- Carries one rotor drive of a toy quadcopter, and is also its landing leg. Four per craft, 400,000 a year.
- Datum: rotor axis, ground at z = 0, +x outboard.
- Rotor shaft: 2 mm, in two bushes 4 mm outside and 3 mm long, at z = 22.8 to 25.8 and 39 to 42.
- Gear on the shaft: 20.2 mm across, z = 19.8 to 21.8; the shaft's head reaches down to z = 16.6.
- Motor: 8.5 x 20 mm, axis at x = -11.58, lower face at z = 24, shaft down, with a 4.1 mm pinion. It must be replaceable from above and stay cool.
- Arm: 3 mm square rod, centre z = 31, ending at x = -29.5; permanent joint.
- Two 0.8 mm leads run from motor to arm.
- A cover is held by a 1.7 mm screw from below at (-23.5, -0.9).
- Landing: 15 N upward at x = 12.

The gear mesh wants shaft and motor held by one piece, so tube, motor cage, gear guard, leg and arm socket are a single moulding. Nylon takes landing shocks and the motor's warmth.

Six crush ribs in an 8.8 mm pocket grip the can at 8.24 mm, so the motor pushes in and pulls out by hand. Its pinion passes a 5 mm hole. Slots in the cage let air reach the can. The pocket's axis must lie within 0.065 mm of its place from the lower bush seat (a position tolerance of 0.13 mm across), tighter than usual moulding: the gear teeth have only 0.105 mm between tip and root.

The leg is the outboard half of the gear guard carried down to the ground, 1.7 mm thick with windows. From there the load runs into a channel with two cheeks about 1 mm thick and 8.7 mm high. Near the socket, without help from the floor, they would see 15 x 40 / 25 = 24 MPa. The leads lie between the cheeks, behind a fence that keeps them off the cover's screw. Three slides form slots, windows and socket.

The model, in CadQuery:

```python
"""Pod."""

import math
import cadquery as cq

WALL = 1.0
LEAD_IN = 0.3
DRAFT = 1
RIB_DRAFT = 0.55
CLEAR_D = 2.0
WELL_BORE = 3.8
WELL_D = 5.6
ARM_Z, ARM_W = 31, 3
ARM_TOP, ARM_BOTTOM = ARM_Z + ARM_W / 2, ARM_Z - ARM_W / 2
SOCKET_DEPTH = 10
SOCKET_WALL = 1.2
BOND_LINE = 0.05
VENT_D = 1.2
MODULE = 0.3
PINION_TEETH = 11
GEAR_TEETH = 66
CENTRE_PLAY = 0.03
CENTRES = MODULE * (PINION_TEETH + GEAR_TEETH) / 2 + CENTRE_PLAY
MOTOR_D = 8.5
GUARD_R, GUARD_Z, DECK_Z, DECK_TOP = 12.3, 18.5, 23, 24
LEG_WALL, LEG_EDGE, LEG_KNEE, LEG_STRUT = 1.7, 1.5, 13, 2.8
LEG_WINDOW_X, LEG_WINDOW_Z, LEG_WINDOW_R = 5.1, (4, 18.5), 2
TUBE_R, TUBE_FOOT_R, TUBE_TOP, CAGE_R, CAGE_TOP = 3.1, 3.45, 41.8, 5.45, 41
SLOT_Z, TUBE_SLOT, CAGE_SLOT, SLOT_R, GAP_Z, WEB_W = (28, 38.5), 1.6, 3, 0.5, (30.5, 38), 2.2
SPOKE_W, SPOKE_RISE = 1.7, (0.8, 3.8)               # above the deck, at the rim and at the tube
NUB_X, NUB_Z = -23.5, 22.5
TUBE_BORE, CAGE_HOLE, CAGE_PLAY, CAGE_GRIP = 3.2, 5, 0.3, 0.26
CAGE_RIBS, CAGE_RIB_D, CAGE_RIB_H = (0, 55, 125, 180, 235, 305), 1.1, 13
TAIL_ROOT, TAIL_END, TAIL_W, TAIL_RIB_Z, TAIL_RIB_Y = -17.5, -39.5, 8.2, 26, 1.95
TAIL_FLARE, CHEEK_TOP, LEAD_WAY_H = -35, 37, 1.1
NUB_Y, FENCE_X, FENCE_Y = -0.9, (-27, -20.5), (1.1, 1.9)                                # the cover's screw and the leads lie on opposite sides of a fence
TAIL_Z, SOCKET_TOP = ARM_BOTTOM - SOCKET_WALL, ARM_TOP + SOCKET_WALL
SOCKET_W, SOCKET_END = ARM_W + 2 * SOCKET_WALL, TAIL_END + SOCKET_DEPTH
TIP_TOP = SOCKET_TOP + LEAD_WAY_H
BUSH_D, BUSH_L, BUSH_PROUD, BUSH_GRIP = 4, 3, 0.2, 0.1
MOTOR_AT = (-CENTRES, 0, 0)


def tan(degrees):
    return math.tan(math.radians(degrees))


def polar(r, degrees):
    return r * math.cos(math.radians(degrees)), r * math.sin(math.radians(degrees))


def oblong(x0, x1, y0, y1):
    return [(x0, y0), (x1, y0), (x1, y1), (x0, y1)]


def turned(points):
    """A revolve about z, from (r, z) points."""
    return cq.Workplane("XZ").polyline(points).close().revolve(360, (0, 0, 0), (0, 1, 0))


def across(points, width):
    """A side view of (x, z) points, extruded evenly to both sides of y = 0."""
    return cq.Workplane("XZ", origin=(0, width / 2, 0)).polyline(points).close().extrude(width)


def drafted(points, z0, z1, draft=DRAFT):
    """A plan at z0, extruded up to z1 with its sides leaning in by the draft; a negative draft leans them out."""
    if draft < 0:
        plan = cq.Wire.makePolygon([cq.Vector(x, y, z0) for x, y in points], close=True)
        wider = plan.offset2D((z1 - z0) * tan(-draft), "intersection")[0].moved(cq.Location(cq.Vector(0, 0, z1 - z0)))
        return cq.Workplane(obj=cq.Solid.makeLoft([plan, wider], True))
    return cq.Workplane("XY", origin=(0, 0, z0)).polyline(points).close().extrude(z1 - z0, taper=draft)


def post(d, z0, z1, draft=DRAFT):
    """A round of diameter d at z0 that narrows by its draft toward z1."""
    return turned([(0, z0), (d / 2, z0), (d / 2 - abs(z1 - z0) * tan(draft), z1), (0, z1)])


PLATE_END = TAIL_ROOT - 0.8
POD_EDGE = [(30, 0), (LEG_EDGE + 0.9, 0), (LEG_EDGE, LEG_KNEE), (-4, GUARD_Z), (-10, DECK_Z), (TAIL_ROOT, DECK_Z), (PLATE_END, TAIL_Z), (-60, TAIL_Z)]
SLIDE_REACH = 20


def gear_room(top=DECK_Z):
    return post(2 * (GUARD_R - LEG_WALL + (DECK_TOP + 1) * tan(DRAFT)), -1, top)


def pod_side_cuts():
    """The openings on both sides: the slots of tube and cage, and the windows of the leg."""
    slots = [
        cq.Workplane("XY")
        .box(width, 2 * SLIDE_REACH, SLOT_Z[1] - SLOT_Z[0])
        .edges("|Y")
        .fillet(SLOT_R)
        .translate((x, 0, sum(SLOT_Z) / 2))
        for x, width in ((0, TUBE_SLOT), (-CENTRES, CAGE_SLOT))
    ]
    window = (
        cq.Workplane("XY")
        .box(GUARD_R, SLIDE_REACH - LEG_STRUT / 2, LEG_WINDOW_Z[1] - LEG_WINDOW_Z[0], centered=False)
        .edges("|Y")
        .fillet(LEG_WINDOW_R)
        .translate((LEG_WINDOW_X, LEG_STRUT / 2, LEG_WINDOW_Z[0]))
    )
    return [*slots, window, window.mirror("XZ")]


def pod_bores():
    """The lower bush's seat; the upper one with the passage between them; the motor's pocket, which grips on six ribs."""
    seat, deep, r, rib_top = (BUSH_D - BUSH_GRIP) / 2, BUSH_L - BUSH_PROUD, (MOTOR_D + CAGE_PLAY) / 2, DECK_TOP + CAGE_RIB_H
    lower = turned([(0, DECK_Z), (seat + LEAD_IN, DECK_Z), (seat, DECK_Z + LEAD_IN), (seat, DECK_Z + deep), (0, DECK_Z + deep)])
    upper = turned([(0, DECK_Z + deep), (TUBE_BORE / 2 - 0.25, DECK_Z + deep), (TUBE_BORE / 2, TUBE_TOP - deep), (seat, TUBE_TOP - deep), (seat, TUBE_TOP - LEAD_IN),
                    (seat + LEAD_IN, TUBE_TOP), (0, TUBE_TOP)])
    pocket = post(2 * r, DECK_TOP, CAGE_TOP, -0.8).union(post(CAGE_HOLE, DECK_Z, DECK_TOP, 0))
    rib = turned([(0, DECK_TOP), (CAGE_RIB_D / 2, DECK_TOP), (CAGE_RIB_D / 2 - CAGE_RIB_H * tan(RIB_DRAFT), rib_top), (0.05, rib_top + 3), (0, rib_top + 3)])
    for a in CAGE_RIBS:
        x, y = polar((MOTOR_D - CAGE_GRIP + CAGE_RIB_D) / 2, a)
        pocket = pocket.cut(rib.translate((x, y, 0)))
    return [lower, upper, pocket.translate(MOTOR_AT)]


def arm_socket():
    """The arm's square seat, with room for the glue, a lead-in, and a vent at its end."""
    side = ARM_W + 2 * BOND_LINE + 2 * SOCKET_DEPTH * tan(RIB_DRAFT)
    mouth = (TAIL_END, 0, ARM_Z)
    seat = cq.Workplane("YZ", origin=mouth).rect(side, side).extrude(SOCKET_DEPTH, taper=RIB_DRAFT)
    lead_in = cq.Workplane("YZ", origin=mouth).rect(side + LEAD_IN, side + LEAD_IN).extrude(LEAD_IN, taper=45)
    vent = cq.Workplane("YZ", origin=(SOCKET_END, 0, ARM_Z)).circle(VENT_D / 2).extrude(SOCKET_WALL)
    return seat.union(lead_in).union(vent)


def pod_tail():
    """A channel from the arm's socket to the motor's cage. Its cheeks carry the leg's load; the motor's leads are laid in between them from above."""
    tip, wide, end, wall = SOCKET_W / 2, TAIL_W / 2, -CENTRES - 2, SOCKET_END + SOCKET_WALL
    both = lambda half: [*[(x, -y) for x, y in half], *half[::-1]]
    rib = across([(TAIL_END + 1, TAIL_Z), (SOCKET_END, TAIL_RIB_Z), (TAIL_ROOT + 0.3, TAIL_RIB_Z), (TAIL_ROOT + 0.3, TAIL_Z)], WALL)
    return (
        drafted(both([(TAIL_END, tip), (TAIL_FLARE, tip), (SOCKET_END, wide), (end, wide)]), TAIL_Z, CHEEK_TOP, RIB_DRAFT)
        .cut(across([(TAIL_END - 1, TIP_TOP), (TAIL_FLARE, TIP_TOP), (SOCKET_END, CHEEK_TOP), (TAIL_END - 1, CHEEK_TOP)], 2 * TAIL_W))
        .cut(drafted(oblong(wall, end + 1, WALL + 0.1 - wide, wide - WALL - 0.1), ARM_BOTTOM, CHEEK_TOP, -RIB_DRAFT))
        .cut(drafted(both([(TAIL_END - 1, tip - WALL - 0.1), (TAIL_FLARE, tip - WALL - 0.1), (SOCKET_END, wide - WALL - 0.1), (wall + 1, wide - WALL - 0.1)]), SOCKET_TOP, CHEEK_TOP, -RIB_DRAFT))
        .union(drafted(oblong(*FENCE_X, *FENCE_Y), ARM_BOTTOM, CHEEK_TOP, RIB_DRAFT))
        .union(rib.translate((0, -TAIL_RIB_Y, 0)))
        .union(rib.translate((0, TAIL_RIB_Y, 0)))
    )


def make_pod():
    web_end, wide = -CENTRES + CAGE_R - 0.5, TAIL_W / 2 + (TAIL_Z - DECK_Z) * tan(RIB_DRAFT)
    tube = turned([(0, DECK_Z), (TUBE_FOOT_R, DECK_Z), (TUBE_R, TUBE_TOP), (0, TUBE_TOP)])
    cage = post(2 * CAGE_R, CAGE_TOP, DECK_Z, -DRAFT).translate(MOTOR_AT)
    spoke = across(
        [(TUBE_R - 0.6, DECK_Z), (GUARD_R - 0.5, DECK_Z), (GUARD_R - 0.5, DECK_TOP), (GUARD_R - 1.5, DECK_TOP + SPOKE_RISE[0]), (TUBE_R - 0.6, DECK_TOP + SPOKE_RISE[1])],
        SPOKE_W,
    ).intersect(drafted(oblong(0, SLIDE_REACH, -SPOKE_W / 2, SPOKE_W / 2), DECK_Z, CAGE_TOP))

    # gear guard and leg in one shell, and the root of the tail, cut to the lower edge
    pod = (
        post(2 * GUARD_R, DECK_TOP, 0, -DRAFT)
        .cut(gear_room(DECK_TOP))
        .union(drafted(oblong(PLATE_END - 1, -CENTRES - 2, -wide, wide), DECK_Z, TAIL_Z, RIB_DRAFT))
        .cut(across([*POD_EDGE, (-60, -5), (30, -5)], 2 * SLIDE_REACH))
    )

    # shaft tube, motor cage, the web between them with its gap, and three spokes
    gap = drafted(oblong(web_end - 1, 0, -WEB_W, WEB_W), *GAP_Z, 0)
    web = drafted(oblong(web_end, -TUBE_R + 0.6, -WEB_W / 2, WEB_W / 2), DECK_Z, CAGE_TOP).cut(gap)
    pod = pod.union(tube).union(cage).union(web)
    for angle in (-90, 0, 90):
        pod = pod.union(spoke.rotate((0, 0, 0), (0, 0, 1), angle))
    pod = pod.union(pod_tail())

    # well of the cover's screw, whose end stands out under the cover
    nub = (NUB_X, NUB_Y, 0)
    pod = (
        pod.union(post(WELL_D, TAIL_Z, NUB_Z).translate(nub))
        .cut(post(WELL_BORE, NUB_Z, TAIL_Z).translate(nub))
        .cut(post(CLEAR_D, TAIL_Z, ARM_BOTTOM, 0).translate(nub))
    )

    for opening in [*pod_bores(), arm_socket(), *pod_side_cuts()]:
        pod = pod.cut(opening)
    return pod


result = make_pod()
```
